On top of a drone's frame plate, a strapped battery of 206 x 91 x 58 mm and 2.46 kg needs a seat that stops it sliding lengthwise, even with the aircraft standing on its nose, and that comes off to open a hatch of 78 x 112 mm below it. Measured from the plate's centre with the nose toward −y, the pack's middle is at y = 16, M3 threads are at (±51, ±30), and the straps run down the pack's flanks 45.5 mm from the centreline, at y = ±66. Pillars of 8 mm stand at (±55, −58) and a power socket begins at y = 131; packs may be up to 5 mm over length, and 300 seats are needed a year.

Three hundred a year is too few to pay for a mould for a flat part with two turned-up ends. I laser-cut it from 2 mm ABS sheet and bend the lips hot. ABS also puts no metal edge against the pack.

The lips stand 212 mm apart, so a pack that is 5 mm too long still goes in. They are 70 mm wide and 18 mm high. On its nose the pack pushes with 24 N; taken at the very top of a lip, that is 24 × 16/(70 × 2²/6) = 8 N/mm² in the bend, well within ABS.

The floor is 89 mm wide and so stays 1 mm inside the straps. Four ears reach out to the threads at x = ±51, where the screws lie beside the pack and not under it. The floor spans the hatch, so four screws free the tray and open it. The rear lip ends at y = 124, 7 mm clear of the socket.

CAD program (FreeCAD, mm):

```python
"""Battery tray. A lip at each end stops the pack lengthwise."""

import math
import FreeCAD as App
import Part
from FreeCAD import Vector

M3_CLEAR = 3.4
PACK_W = 91
PACK_L = 206
PACK_Y = 16
TRAY_T = 2
TRAY_BAY, TRAY_LIP_W, TRAY_LIP_H, TRAY_WIDE = PACK_L + 6, 70, 18, 78  # the bay takes a pack that is 5 over its length
TRAY_EAR_X, TRAY_EAR_Y, TRAY_EAR = 51, 30, 6
TRAY_HOLES = [(x, y) for x in (-TRAY_EAR_X, TRAY_EAR_X) for y in (-TRAY_EAR_Y, TRAY_EAR_Y)]


def both_sides(half):
    """A closed outline from its half on +x."""
    return half + [(-p[0], *p[1:]) for p in reversed(half)]


def outline(points):
    """A face through points; a third number rounds that corner."""
    corners = [Vector(p[0], p[1], 0) for p in points]
    arcs, ends = [], []
    for i, p in enumerate(points):
        corner = corners[i]
        if len(p) < 3:
            arcs.append(None)
            ends.append((corner, corner))
            continue
        r = p[2]
        u = (corners[i - 1] - corner).normalize()
        v = (corners[(i + 1) % len(corners)] - corner).normalize()
        angle = u.getAngle(v) / 2
        start = corner + u * (r / math.tan(angle))
        end = corner + v * (r / math.tan(angle))
        middle = corner + (u + v).normalize() * (r / math.sin(angle) - r)
        arcs.append(Part.Arc(start, middle, end).toShape())
        ends.append((start, end))
    edges = []
    for i, arc in enumerate(arcs):
        if arc:
            edges.append(arc)
        edges.append(Part.LineSegment(ends[i][1], ends[(i + 1) % len(ends)][0]).toShape())
    return Part.Face(Part.Wire(edges))


def tray_plan(y0, y1):
    """The tray's floor with its four ears, from y0 to y1; its ends narrow to the lips."""
    side, lip, ear = PACK_W / 2 - 1, TRAY_LIP_W / 2, TRAY_EAR_X + TRAY_EAR
    ears = [p for y in (-TRAY_EAR_Y, TRAY_EAR_Y) for p in ((side, y - TRAY_EAR, 1), (ear, y - TRAY_EAR, 4), (ear, y + TRAY_EAR, 4), (side, y + TRAY_EAR, 1))]
    floor = outline(both_sides([(lip, y0), (lip, -TRAY_WIDE, 1), (side, -TRAY_WIDE, 4), *ears, (side, TRAY_WIDE, 4), (lip, TRAY_WIDE, 1), (lip, y1)]))
    floor = floor.extrude(Vector(0, 0, TRAY_LIP_H))
    for x, y in TRAY_HOLES:
        floor = floor.cut(Part.makeCylinder(M3_CLEAR / 2, TRAY_LIP_H + 2, Vector(x, y, -1)))
    return floor


inner, outer = TRAY_BAY / 2, TRAY_BAY / 2 + TRAY_T
half = [(outer, 0, 2 * TRAY_T), (outer, TRAY_LIP_H), (inner, TRAY_LIP_H), (inner, TRAY_T, TRAY_T)]
profile = outline(both_sides(half))
profile.Placement = App.Placement(Vector(-PACK_W, PACK_Y, 0), App.Rotation(Vector(1, 1, 1), 120))  # x along y, y along z
tray = profile.extrude(Vector(2 * PACK_W, 0, 0))
tray = tray.common(tray_plan(PACK_Y - outer, PACK_Y + outer)).removeSplitter()

result = tray
Part.show(result)
```
